We want the front of a robot waitress's upper body, from waist to neck. It is a cover; a steel frame inside carries the arms, and only the light head stands in its neck. Datum: the floor under the neck's axis.

- It meets the back half on the upright plane through the axis.
- Waist: it slips over the skirt's top, which ends 909 mm up and measures 103 mm to each side and 68 ahead. Allow 3 mm of play.
- Sides: the arms' shells close against upright planes 143 mm to each side, between about 1036 and 1227 up.
- Neck: it ends at 1305 up, with an outer radius of 53, flush with the head.
- The top tray's rear edge is 83 mm ahead at 931 to 951 up.
- Inside, steel plates at 1150 to 1180 up reach 32 mm ahead.

It is wiped daily. 300 a year.

As it shares only the light head's weight, the front can be a thin skin: vacuum-formed ABS, 3 mm thick and painted. It has no holes, so after trimming its edges it is ready for bonding.

It starts at 885 mm and overlaps the skirt by 24, which hides the joint. There it measures 109 mm to each side and 74 ahead outside. Less the wall, that gives the 3 mm of play. At the top tray's level it stays about 74 deep, so the tray clears it by some 9 mm.

The chest is fuller, up to 144 mm deep at 1090 up, and overhangs the rear of the tray. Tall glasses must stand further forward.

The shoulders are drawn wider than the arms' planes and cut off flat at 143 mm, which makes the armholes. All sections narrow from the seam forward, so the skin leaves its tool.

The part in build123d (millimetres):

```python
"""Torso front."""

import math
from bisect import bisect
from functools import cache
from itertools import accumulate
from build123d import *

FRONT, BACK = -1, 1
WALL = 3
SEAM = 0.08
DRAFT_LEAD = 0.6  # each half is widest this far beyond its parting
RING_POINTS = 48
WAIST_Z = 885
NECK_Z = 1305
TORSO_FRONT = [(870, 109, 74, 3, 0), (938, 109, 74, 3, 0), (957, 104, 75, 3, 0), (985, 117, 95, 3, 0), (1015, 134, 117, 3, 0), (1036, 143, 130, 3, 0), (1060, 145.5, 140, 3, 0), (1090, 148, 144, 3, 0), (1125, 151, 132, 3, 0),
               (1160, 160, 107, 2.8, 0.1), (1190, 182, 83, 2.4, 0.3), (1210, 190, 68, 2, 0.5), (1221, 166, 62, 2, 0.6), (1228, 141, 58, 2, 0.6), (1239, 110, 55, 2, 0.5), (1250, 73, 53, 2, 0.2), (1265, 56, 53, 2, 0), (1285, 53, 53, 2, 0), (1320, 53, 53, 2, 0)]
TORSO_BACK = [(870, 109, 104, 3, 0), (945, 109, 104, 3, 0), (962, 105, 94, 3, 0), (985, 117, 94, 3.2, 0), (1015, 134, 94, 3.4, 0), (1036, 143, 94, 3.4, 0), (1060, 148.5, 94, 3.4, 0), (1090, 154, 94, 3.4, 0), (1125, 159, 94, 3.4, 0),
              (1160, 161, 94, 3.4, 0), (1195, 161, 94, 3, 0.1), (1210, 161, 86, 2.5, 0.35), (1221, 158, 76, 2.1, 0.55), (1228, 141, 69, 2, 0.6), (1239, 110, 61, 2, 0.5), (1250, 73, 56, 2, 0.2), (1265, 56, 53, 2, 0), (1285, 53, 53, 2, 0), (1320, 53, 53, 2, 0)]
SHOULDER_X = 143


def even(rows, count, step):
    """Rows at even steps, on curves that pass through the given ones and never overshoot them."""
    steps = [step(a, b) for a, b in zip(rows, rows[1:])]
    rates = [[(v - u) / h for u, v in zip(a, b)] for a, b, h in zip(rows, rows[1:], steps)]
    slopes = [rates[0], *([2 * p * q / (p + q) if p * q > 0 else 0 for p, q in zip(a, b)] for a, b in zip(rates, rates[1:])), rates[-1]]
    out = []
    for i in range(count):
        s, k = i * sum(steps) / (count - 1), 0
        while k < len(steps) - 1 and s > steps[k]:
            s, k = s - steps[k], k + 1
        t, h = s / steps[k], steps[k]
        out.append([(1 + 2 * t) * (1 - t) ** 2 * a + t * (1 - t) ** 2 * h * p + t * t * (3 - 2 * t) * b + t * t * (t - 1) * h * q
                    for a, b, p, q in zip(rows[k], rows[k + 1], slopes[k], slopes[k + 1])])
    return out


def ring(centre, across, deep, full=2, pinch=0):
    """Evenly spread points round a section with the half axes across and deep, starting on the side away from deep."""
    fine = [(t := math.sin(k * math.pi / 400), math.sqrt((1 - t ** full) * (1 - pinch * t * t))) for k in range(201)]
    run = [0, *accumulate(math.dist(a, b) for a, b in zip(fine, fine[1:]))]
    quarter = []
    for k in range(RING_POINTS // 4):
        s = run[-1] * k / (RING_POINTS // 4)
        i = bisect(run, s) - 1
        quarter.append([u + (v - u) * (s - run[i]) / (run[i + 1] - run[i]) for u, v in zip(fine[i], fine[i + 1])])
    half = [*((u, -v) for u, v in quarter), (1, 0), *quarter[:0:-1]]
    return [centre + across * (u * way) + deep * (v * way) for way in (1, -1) for u, v in half]


def skin(rings, inset):
    """The solid lofted through the rings, or the one that lies inset inside it all over. It is true to a little past the parting."""
    middle, moved = [sum(r, Vector()) / RING_POINTS for r in rings], []
    for i, points in enumerate(rings):
        before, after = rings[max(i - 1, 0)], rings[min(i + 1, len(rings) - 1)]
        normals = [(points[(k + 1) % RING_POINTS] - points[k - 1]).cross(after[k] - before[k]).normalized() for k in range(RING_POINTS)]
        outward = math.copysign(1, sum(n.dot(p - middle[i]) for n, p in zip(normals, points)))
        moved.append([p - n * (inset * outward) for p, n in zip(points, normals)])
    for i in (0, -1):  # flat ends
        axis = (rings[i][0] - middle[i]).cross(rings[i][RING_POINTS // 4] - middle[i]).normalized()
        level = sum(p.dot(axis) for p in moved[i]) / RING_POINTS
        moved[i] = [p + axis * (level - p.dot(axis)) for p in moved[i]]
    first, last = RING_POINTS // 4 - 3, RING_POINTS * 3 // 4 + 3
    return Solid.make_loft([Wire([Edge.make_spline(r[first:last + 1], parameters=list(range(last - first + 1))), Edge.make_line(r[last], r[0]), Edge.make_line(r[0], r[first])]) for r in moved])


def upright(rows, side, count, inset):
    rows = even(rows, count, lambda a, b: math.dist(a[:3], b[:3]))
    return skin([ring(Vector(0, -side * DRAFT_LEAD, z), Vector(half, 0, 0), Vector(0, side * deep, 0), full, pinch) for z, half, deep, full, pinch in rows], inset)


@cache
def torso_body(side, inset=0):
    return upright(TORSO_BACK if side == BACK else TORSO_FRONT, side, 64, inset)


def block(x0, x1, y0, y1, z0, z1):
    """A box between its limits."""
    return Solid.make_box(abs(x1 - x0), abs(y1 - y0), abs(z1 - z0), Plane((min(x0, x1), min(y0, y1), min(z0, z1))))


def wall(outer, inner, trim):
    """The wall between two bodies, as far as it lies within trim."""
    return outer.intersect(trim).solids()[0].cut(inner)


with BuildPart() as torso:
    add(wall(torso_body(FRONT), torso_body(FRONT, WALL), block(SEAM - SHOULDER_X, SHOULDER_X - SEAM, -SEAM, -400, WAIST_Z, NECK_Z - SEAM)))

result = torso.part
```
